We need the liquid tank of a spraying drone: 16 L of pesticide, lifted out full by one hand. Origin: centre of the frame's well, mid-height; x right, y rear, z up.

- Well: 280 × 170 mm clear. The frame's top face, z = 26.5, carries the tank. Rivet heads stand on it along x = ±155.
- A key tab, 8 mm wide at x = 0, reaches in from the front to y = −77.
- M10 lock screws enter from both sides at y = 0, z = 0; their tips reach x = ±126 and must stop the tank rising.
- Canopy at y = −93, battery at y = 111.
- Floor: no lower than z = −300. Holes: 40 mm at the centre, 16 mm at (±98, 24) and (0, 40). Eight M4 inserts, 5 × 8 mm, at x = ±98 ± 12.5, y = ±66.5.
- A separate filler neck is welded over a 78 mm hole, tilted 30° to the left.

2,000 a year.

HDPE withstands the chemicals, and rotational moulding makes a closed tank with a hollow handle in one piece, at a volume too small for a blow mould. The wall is 2.5 mm, with generous radii on body and handle so that the powder fills the corners.

Below the frame the tank is 272 × 164 mm. Above it the tank widens to 454 mm, and these shoulders carry the load. It holds about 22 L to the brim, so 16 L leaves room for slosh.

Grooves 12 mm deep give each lock screw a flat ledge 0.5 mm below it. Smaller grooves clear the rivet heads. A bead in the front wall passes the key tab, so the tank goes in one way round only; two more stiffen the rear wall. The powder fills sharp edges badly, so the mouths of all these grooves and beads are rounded to 3 mm; that leaves each lock screw 7 mm of flat ledge. Only where they run out over the tank's 12 mm edges does the model leave them sharp: there the pattern for the cast mould is rounded by hand, to 3 mm too.

The handle is an arch over a 35 mm high window. Ahead of it the top steps down to a flat land for the neck. The insert seats are moulded blind, so no screw reaches the liquid. The other holes are cut afterwards.

The model, in build123d:

```python
"""Tank. The origin here is 8 mm behind the centre of the well, so each y is the brief's less 8."""

from functools import cache
from math import radians, sin
from build123d import *

SIDES = (1, -1)
PLATE = 1.5
FRAME_DEPTH = 50
INNER = FRAME_DEPTH / 2
OUTER = INNER + PLATE
RAIL_X = 155
LOCK_THREAD = 10
TANK_WALL = 2.5
TANK_Y, TANK_DEPTH, TANK_EDGE = -8, 164, 12
TANK_FLOOR, TANK_TOP, TANK_HALF = -286, 184, 136
SEAT_HALF, SHOULDER_HALF, SHOULDER_Z = 182, 227, (95, 124, 152)
HANDLE_Y, HANDLE_HALF, HANDLE_TOP, HANDLE_EDGE, HANDLE_BLEND = 37, 102, 261, 6, 8
HANDLE_WINDOW = ((124, 199, 7), (92, 234, 7))
LOCK_GROOVE, RIVET_GROOVE, INSERT = 12, 6, (5, 8)
BEAD_R, BEAD_DEPTH = 12, 10
GROOVE_EDGE, TOOL_GAP = 3, 0.05  # radius of the mouths of grooves and beads; their tools lie just off the walls, so that no faces coincide
BEADS = ((0, -1, 45), *((s * 50, 1, 165) for s in SIDES))  # x, front or rear wall, top
FILLER, FILLER_TILT = (-202, -15, 190), 30  # the middle of the cap's lower rim
LAND_Z = -38
MOUTH_D = 78
DRAIN_BORE = 40
GROMMET_HOLE = 16
SWITCH_Y = 32
PUMP_X = 98
PUMP_INLET_Y = 24
GUARD_SCREWS = (12.5, 66.5)
CUT = Mode.SUBTRACT
UP = (0, 0, 1)


def four(x, y):
    return [(i * x, j * y) for i in SIDES for j in SIDES]


def both(*points):
    return [(s * p[0], *p[1:]) for p in points for s in SIDES]


def symmetric(half):
    """A whole outline from its right half."""
    return [*half, *((-p[0], *p[1:]) for p in reversed(half))]


def outline(corners, plane=Plane.XY):
    """A face through corners (x, y) or (x, y, radius)."""
    with BuildSketch() as sketch:
        Polygon(*[c[:2] for c in corners], align=None)
        for c in corners:
            if len(c) > 2:
                fillet(sketch.vertices().sort_by_distance((*c[:2], 0))[0], c[2])
    return plane * sketch.sketch


def across(y):
    """The x-z plane at y; it is extruded toward -y."""
    return Plane.XZ.offset(-y)


def half_section(points):
    """For a revolve: (radius, z) about Z, or (x, radius) about X."""
    return outline(points, Plane.XZ)


def bead_tool(top, wall):
    """Cuts a bead with a rounded mouth: a post toward +y, on a plate that ends at y = 0."""
    half, low, high = BEAD_R + wall, TANK_FLOOR - 3 * BEAD_R, top + wall
    with BuildPart() as part:
        extrude(outline(symmetric([(half + 6, low - 6), (half + 6, high + 6)]), across(0)), 5)
        extrude(outline(symmetric([(half, low, half - 1), (half, high, half - 1)]), across(0)), -BEAD_DEPTH)
        fillet([e for face in part.faces() for wire in face.inner_wires() for e in wire.edges()], GROOVE_EDGE - wall)
        fillet(part.faces().sort_by(Axis.Y)[-1].edges(), BEAD_R / 2 + wall)
    return part.part


def inset(corners, by):
    """The corners of an anticlockwise outline, with each edge moved inward."""
    moved = []
    for a, b, c in zip([corners[-1], *corners], corners, [*corners[1:], corners[0]]):
        u, v = (Vector(*b[:2]) - Vector(*a[:2])).normalized(), (Vector(*c[:2]) - Vector(*b[:2])).normalized()
        p = Vector(*b[:2]) + Vector(-u.Y - v.Y, u.X + v.X) * (by / (1 + u.dot(v)))
        moved.append((p.X, p.Y, *(r - by * (1 if u.cross(v).Z > 0 else -1) for r in b[2:])))
    return moved


def sharp_edges(part):
    faces = {}
    for face in part.faces():
        for edge in face.edges():
            faces.setdefault(edge, []).append(face)
    return [edge for edge, pair in faces.items() if len(pair) == 2 and pair[0].normal_at(edge @ 0.5).get_angle(pair[1].normal_at(edge @ 0.5)) > 5]


FILLER_AT = Pos(FILLER) * Rot(0, -FILLER_TILT, 0)
SHOULDER_SLOPE = (SHOULDER_HALF - HANDLE_HALF) / (HANDLE_TOP - SHOULDER_Z[1])
TANK_BACK = TANK_Y + TANK_DEPTH / 2
TANK_INSERTS = [(s * PUMP_X + x, TANK_Y + y) for s in SIDES for x, y in four(*GUARD_SCREWS)]


def shoulder_x(z):
    return SHOULDER_HALF - (z - SHOULDER_Z[1]) * SHOULDER_SLOPE


def land(x):
    """A point of the slanted face that carries the filler neck."""
    p = (FILLER_AT * Pos(x, 0, LAND_Z)).position
    return p.X, p.Z


@cache
def tank_body(wall=0):
    """The tank, solid; with a wall, the room in it."""
    flank = [(TANK_HALF, TANK_FLOOR, 16), (TANK_HALF, OUTER, 2), (SEAT_HALF, OUTER, 18), (SHOULDER_HALF, SHOULDER_Z[0], 18)]
    arch = [(SHOULDER_HALF, SHOULDER_Z[1], 18), (HANDLE_HALF, HANDLE_TOP, 16), (-HANDLE_HALF, HANDLE_TOP, 16), (-shoulder_x(TANK_TOP), TANK_TOP, 18), (-SHOULDER_HALF, SHOULDER_Z[2], 18)]
    crest = (TANK_TOP - land(0)[1]) / sin(radians(FILLER_TILT))
    ahead_of_handle = [land(-100), (*land(crest), 18), (300, TANK_TOP), (300, 300), (land(-100)[0], 300)]
    with BuildPart() as step:
        extrude(outline([*inset(ahead_of_handle, -wall)], across(HANDLE_Y + wall)), TANK_DEPTH)
        fillet(step.faces().sort_by(Axis.Y)[-1].edges(), HANDLE_BLEND + wall)
    with BuildPart() as part:
        extrude(outline(inset([*flank, *arch, *symmetric(flank)[len(flank):]], wall), across(TANK_Y)), TANK_DEPTH / 2 - wall, both=True)
        fillet([e for e in part.edges() if e.bounding_box().size.Y < 0.01], TANK_EDGE - wall)
        add(step.part, mode=CUT)
        extrude(outline(inset(symmetric(HANDLE_WINDOW), -wall), across(TANK_BACK)), TANK_DEPTH, mode=CUT)
        fillet(sharp_edges(part.part), HANDLE_EDGE - wall)
        # a flat ledge under each lock screw, grooves for the heads of the rails' rivets, and blind seats for the inserts
        # where grooves and beads run out over the tank's edges, their mouths are rounded on the mould's pattern
        floor, ledge, rim, seat = TANK_HALF - LOCK_GROOVE, LOCK_THREAD / 2 + 0.5, TANK_HALF + TOOL_GAP, OUTER - TOOL_GAP
        lock = [(rim + 5, 18), (rim, 18), (rim, 13, GROOVE_EDGE), (floor, ledge, 1.5), (floor, -ledge, 1.5), (rim, -ledge, GROOVE_EDGE), (rim, -12), (rim + 5, -12)]
        rivet = [(RAIL_X + x, *rest) for x, *rest in symmetric([(13, seat - 5), (13, seat), (8, seat, GROOVE_EDGE), (4, OUTER + RIVET_GROOVE, 5)])]
        for groove in (inset(lock, -wall), inset(rivet, -wall)):
            for s in SIDES:
                extrude(outline([(s * x, *rest) for x, *rest in groove], across(TANK_Y)), TANK_DEPTH, both=True, mode=CUT)
        r, top = INSERT[0] / 2 + wall, TANK_FLOOR + INSERT[1] + 0.5 + wall
        for x, y in TANK_INSERTS:
            revolve(Pos(x, y) * half_section([(0, TANK_FLOOR - 1), (r, TANK_FLOOR - 1), (r, top, wall + 0.3), (0, top)]), Axis((x, y, 0), UP), mode=CUT)
        for x, side, top in BEADS:
            place = Pos(x, TANK_Y + side * (TANK_DEPTH / 2 - wall + TOOL_GAP), 0) * Rot(0, 0, 90 + 90 * side)
            add(place * bead_tool(top, wall), mode=CUT)
    return part.part


with BuildPart() as part:
    add(tank_body())
    add(tank_body(TANK_WALL), mode=CUT)
    with Locations(FILLER_AT * Pos(0, 0, LAND_Z)):
        Cylinder(MOUTH_D / 2, 10, mode=CUT)
    with Locations((0, TANK_Y, TANK_FLOOR)):
        Cylinder(DRAIN_BORE / 2, 10, mode=CUT)
    with Locations(*both((PUMP_X, TANK_Y + PUMP_INLET_Y, TANK_FLOOR)), (0, SWITCH_Y, TANK_FLOOR)):
        Cylinder(GROMMET_HOLE / 2, 10, mode=CUT)

result = part.part
```
